An air gripper's body holds 8 bar in coolant mist; 600 a year. Heights from the mounting face, radii from the axis: M8 screws from behind or M6 from in front at radius 44, between the jaws; 6 mm dowels at 150 and 330 degrees; a rear cover with 69.6 mm flange, 12.6 mm ears, 63.85 mm spigot and M5×30 screws at radius 40; a 63 mm piston, stopped at 54; a 14 mm rod in a 16×8 bush and 14×2.5 seal; a 47 mm wedge head sinking to 68.7; jaws at 0, 120 and 240 degrees with soles at 74, feet 24.97×11.97 and necks 14 wide; a centre cover at 94 on M3 screws at radius 19. It takes G1/8 side ports, M5 rear and sealing-air ports and 4 mm round switches, while each jaw brings 2,500 N axially, 80 N m of roll or 60 N m of yaw.

Cylinder and jaw guides share one piece, so no joint can shift the jaws off the piston's axis. It is turned from 7075-T6 bar, milled and hard anodised, which gives the slots a hard running face.

The T-slots finish at 25 by 12 mm ± 0.015, for 0.03 mm of play on the feet. Three recesses down to height 76 save weight and let M6 screws in from the front. They leave 7.2 mm of wall beside each slot at the thinnest; 80 N m of roll stresses it to about 125 MPa, and 60 N m of yaw to about 320 MPa at the guide's end, still below yield.

A wall from 54 to 68 stops the piston and holds bush and rod seal. The cover's seat is 64 mm wide, so the piston seal is not yet squeezed as it passes the opening air hole. Flats under the jaws carry C-slots for the switches, and a fourth flat carries the side ports.

CAD program (CadQuery, mm):

```python
"""Housing."""

import cadquery as cq

JAW_ANGLES = (0, 120, 240)
BETWEEN_ANGLES = tuple(a + 60 for a in JAW_ANGLES)
CHAMFER = 0.5
BREAK = 0.3
SEAL_LEAD = 1.5  # length of the CHAMFER-deep cones that a seal passes
# Tapped holes are given as thread diameter, drill diameter, thread depth, drill depth
BODY_D, BODY_H = 114, 94
FLAT_R = 53
FRONT_Z, FRONT_STEP = 57, 0.2  # the front part is a little slimmer than the rest, on the round and on the flats
FRONT_D, FRONT_FLAT_R = BODY_D - 2 * FRONT_STEP, FLAT_R - FRONT_STEP
RECESS_R, RECESS_RADIUS, RECESS_Z, RECESS_FILLET = 32, 60, 76, 1
RECESS_CHAMFER = 0.7  # on the recesses' rims; it runs on up the corners of the arms
ARMS_D = FRONT_D - 2 * RECESS_CHAMFER
GROOVE_D, GROOVE_R, GROOVE_MOUTH = 4.3, 50.4, 3  # C-slot for 4 mm round proximity switches
MOUNT_R = 44
MOUNT_BORE_D, MOUNT_BORE_DEPTH = 10.5, 6.5
MOUNT = (8, 6.8, 16, RECESS_Z)
DOWEL_D, DOWEL_DEPTH, DOWEL_ANGLES = 6, 8, (150, 330)  # H7 for ISO 8734 pins
DOWEL_DRILL, DOWEL_DRILL_DEPTH = 5.8, 9
SLOT_Z, SLOT_W, SLOT_H, SLOT_NECK = 74, 25, 12, 14.3
WELL_D, WELL_Z = 24, 68
POCKET_R = 24  # the necks run on down as pockets for the wedge's arms
BORE_D, BORE_Z = 63, 54
SEAT_D, SEAT_Z = 64, 20.5  # for the rear cover; wider than the bore, so that the piston seal goes in clear of the air hole
ROD_HOLE = 14.3
BUSH_D = 16
BUSH_DEPTH = 8.3
BUSH_TOP_Z = BORE_Z + BUSH_DEPTH
ROD_SEAL_Z = 65
ROD_GROOVE_D = 18.2
ROD_GROOVE_W = 3.2
PORT_ANGLE = BETWEEN_ANGLES[1]
PORT = (9.728, 8.8, 7.5, 10)  # G1/8 to ISO 228
PORT_OFFSET, OPEN_Z, CLOSE_Z = 12.5, 18, 50
PORTS = ((-PORT_OFFSET, OPEN_Z), (PORT_OFFSET, CLOSE_Z))
PASSAGE_D, PASSAGE_DEPTH = 4, 26
PLUG = (5, 4.2, 7)  # M5 air port; the drill depth varies
ENTRY_R, ENTRY_DEPTHS = 38.5, tuple(z - PASSAGE_D / 4 for _, z in PORTS)  # rear entries, for air through an adapter plate
PURGE_Z, PURGE_DEPTH = 70.5, 41  # sealing air
JAW_H = 21.5
FLANGE_D = 70
FLANGE_Z = 9
EAR_R, EAR_W, EAR_FILLET = 40, 13, 6
REAR = (5, 4.2, 28, 31)
COVER_SCREW_R = 19
COVER = (3, 2.5, 8, 9.5)


def turn(angle):
    return cq.Location((0, 0, 0), (0, 0, 1), angle)


def around(radius, angles, z=0):
    """Places on a circle about the axis, each with its x pointing outward."""
    return [turn(a) * cq.Location((radius, 0, z)) for a in angles]


def groove(surface_d, root_d, middle, width):
    """Corners of a turned groove, in rising order."""
    low, high = middle - width / 2, middle + width / 2
    return [(surface_d, low), (root_d, low), (root_d, high), (surface_d, high)]


def hole(d, depth, lead_in=0):
    """Cutter for a hole that runs down from the origin."""
    cutter = cq.Workplane().circle(d / 2).extrude(-depth)
    if lead_in:
        cutter = cutter.union(cq.Workplane(obj=cq.Solid.makeCone(d / 2, d / 2 + lead_in, lead_in, cq.Vector(0, 0, -lead_in))))
    return cutter


def tapped_hole(d, drill, thread, depth, lead_in=0):
    return hole(drill, depth).union(hole(d, thread, lead_in))


def cut_at(body, cutter, places):
    """Cut the same shape at each of the places."""
    for place in places:
        body = body.cut(cq.Workplane(obj=cutter.val().moved(place)))
    return body


OUTWARD = cq.Location((0, 0, 0), (0, 1, 0), 90)
REARWARD = cq.Location((0, 0, 0), (1, 0, 0), 180)
PORT_PLACES = [turn(PORT_ANGLE) * cq.Location((FLAT_R, y, z)) * OUTWARD for y, z in PORTS]
ENTRY_PLACES = [turn(PORT_ANGLE) * cq.Location((ENTRY_R, y, 0)) * REARWARD for y, _ in PORTS]
PURGE_PLACE = turn(PORT_ANGLE) * cq.Location((FRONT_FLAT_R, -PORT_OFFSET, PURGE_Z)) * OUTWARD

# Turned body with cylinder bore, dividing wall and wedge well
section = [
    (FLANGE_D, 0), (FLANGE_D, FLANGE_Z), (SEAT_D + 2 * CHAMFER, FLANGE_Z), (SEAT_D, FLANGE_Z + SEAL_LEAD),
    (SEAT_D, SEAT_Z), (BORE_D, SEAT_Z + SEAL_LEAD), (BORE_D, BORE_Z), (BUSH_D + 2 * CHAMFER, BORE_Z), (BUSH_D, BORE_Z + CHAMFER),
    (BUSH_D, BUSH_TOP_Z), (ROD_HOLE, BUSH_TOP_Z), *groove(ROD_HOLE, ROD_GROOVE_D, ROD_SEAL_Z, ROD_GROOVE_W),
    (ROD_HOLE, WELL_Z - BREAK), (ROD_HOLE + 2 * BREAK, WELL_Z), (WELL_D, WELL_Z), (WELL_D, BODY_H),
    (ARMS_D, BODY_H), (ARMS_D, RECESS_Z), (FRONT_D, RECESS_Z - RECESS_CHAMFER), (FRONT_D, FRONT_Z + FRONT_STEP),
    (BODY_D, FRONT_Z), (BODY_D, 0),
]  # (diameter, height) corners
housing = (
    cq.Workplane("XZ")
    .polyline([(d / 2, z) for d, z in section])
    .close()
    .revolve(360, (0, 0, 0), (0, 1, 0))
)

# Three stepped flats, and three recesses that leave the arms
step = [(FRONT_FLAT_R, FRONT_Z), (FLAT_R, FRONT_Z), (FLAT_R, 0), (BODY_D, 0)]
flat = (
    cq.Workplane("XZ")
    .polyline([*step, (BODY_D, BODY_H), (FRONT_FLAT_R, BODY_H)])
    .close()
    .extrude(BODY_D / 2, both=True)
)
housing = cut_at(housing, flat, around(0, JAW_ANGLES))
recess = cq.Workplane().circle(RECESS_RADIUS).extrude(BODY_H).faces("<Z").edges().fillet(RECESS_FILLET)
housing = cut_at(housing, recess, around(RECESS_R + RECESS_RADIUS, BETWEEN_ANGLES, RECESS_Z))

# The port flat, chamfered where it meets the recess
port_flat = (
    cq.Workplane("XZ")
    .polyline([*step, (BODY_D, RECESS_Z), (FRONT_FLAT_R - CHAMFER, RECESS_Z), (FRONT_FLAT_R, RECESS_Z - CHAMFER)])
    .close()
    .extrude(BODY_D / 2, both=True)
)
housing = cut_at(housing, port_flat, [turn(PORT_ANGLE)])

# T-slots, and pockets for the wedge's arms below them
t_slot = (
    cq.Workplane(origin=(0, 0, SLOT_Z))
    .box(BODY_D / 2, SLOT_W, SLOT_H, centered=(False, True, False))
    .union(cq.Workplane(origin=(0, 0, SLOT_Z)).box(BODY_D / 2, SLOT_NECK, JAW_H, centered=(False, True, False)))
)
housing = cut_at(housing, t_slot, around(0, JAW_ANGLES))
pocket = cq.Workplane().slot2D(POCKET_R + SLOT_NECK, SLOT_NECK).extrude(SLOT_Z - WELL_Z)
housing = cut_at(housing, pocket, around(POCKET_R / 2, JAW_ANGLES, WELL_Z))

# Pocket for the rear cover; all edges of both end faces are chamfered
flange = cq.Workplane().circle(FLANGE_D / 2).extrude(FLANGE_Z)
ear = cq.Workplane().slot2D(EAR_R + EAR_W, EAR_W).extrude(FLANGE_Z)
for place in around(EAR_R / 2, JAW_ANGLES):
    flange = flange.union(cq.Workplane(obj=ear.val().moved(place)))
flange = flange.edges("|Z").filter(lambda e: e.Center().Length < FLANGE_D / 2 + 1).fillet(EAR_FILLET)
housing = housing.cut(flange)
housing = housing.edges(">Z").chamfer(CHAMFER)
housing = housing.edges("<Z").chamfer(CHAMFER)

# Switch grooves
switch_groove = (
    cq.Workplane(origin=(GROOVE_R, 0, 0))
    .circle(GROOVE_D / 2)
    .extrude(SLOT_Z)
    .union(cq.Workplane(origin=(GROOVE_R, 0, 0)).box(GROOVE_D, GROOVE_MOUTH, SLOT_Z, centered=(False, True, False)))
    .union(cq.Workplane(origin=(FLAT_R, 0, 0)).polygon(4, GROOVE_MOUTH + 2 * BREAK).extrude(SLOT_Z))
)
housing = cut_at(housing, switch_groove, around(0, JAW_ANGLES))

# Holes from the front
housing = cut_at(housing, hole(MOUNT_BORE_D, MOUNT_BORE_DEPTH), around(MOUNT_R, BETWEEN_ANGLES, RECESS_Z))
housing = cut_at(housing, tapped_hole(*COVER, CHAMFER), around(COVER_SCREW_R, BETWEEN_ANGLES, BODY_H))

# Holes from the rear
housing = cut_at(housing, tapped_hole(*MOUNT, BREAK), [p * REARWARD for p in around(MOUNT_R, BETWEEN_ANGLES)])
dowel_hole = hole(DOWEL_DRILL, DOWEL_DRILL_DEPTH).union(hole(DOWEL_D, DOWEL_DEPTH, CHAMFER))
housing = cut_at(housing, dowel_hole, [p * REARWARD for p in around(MOUNT_R, DOWEL_ANGLES)])
housing = cut_at(housing, tapped_hole(*REAR, BREAK), [p * REARWARD for p in around(EAR_R, JAW_ANGLES, FLANGE_Z)])

# Air ways
housing = cut_at(housing, tapped_hole(*PORT, BREAK).union(hole(PASSAGE_D, PASSAGE_DEPTH)), PORT_PLACES)
for place, depth in zip(ENTRY_PLACES, ENTRY_DEPTHS):
    housing = cut_at(housing, tapped_hole(*PLUG, depth, BREAK), [place])
housing = cut_at(housing, tapped_hole(*PLUG, PURGE_DEPTH, BREAK), [PURGE_PLACE])

result = housing
```
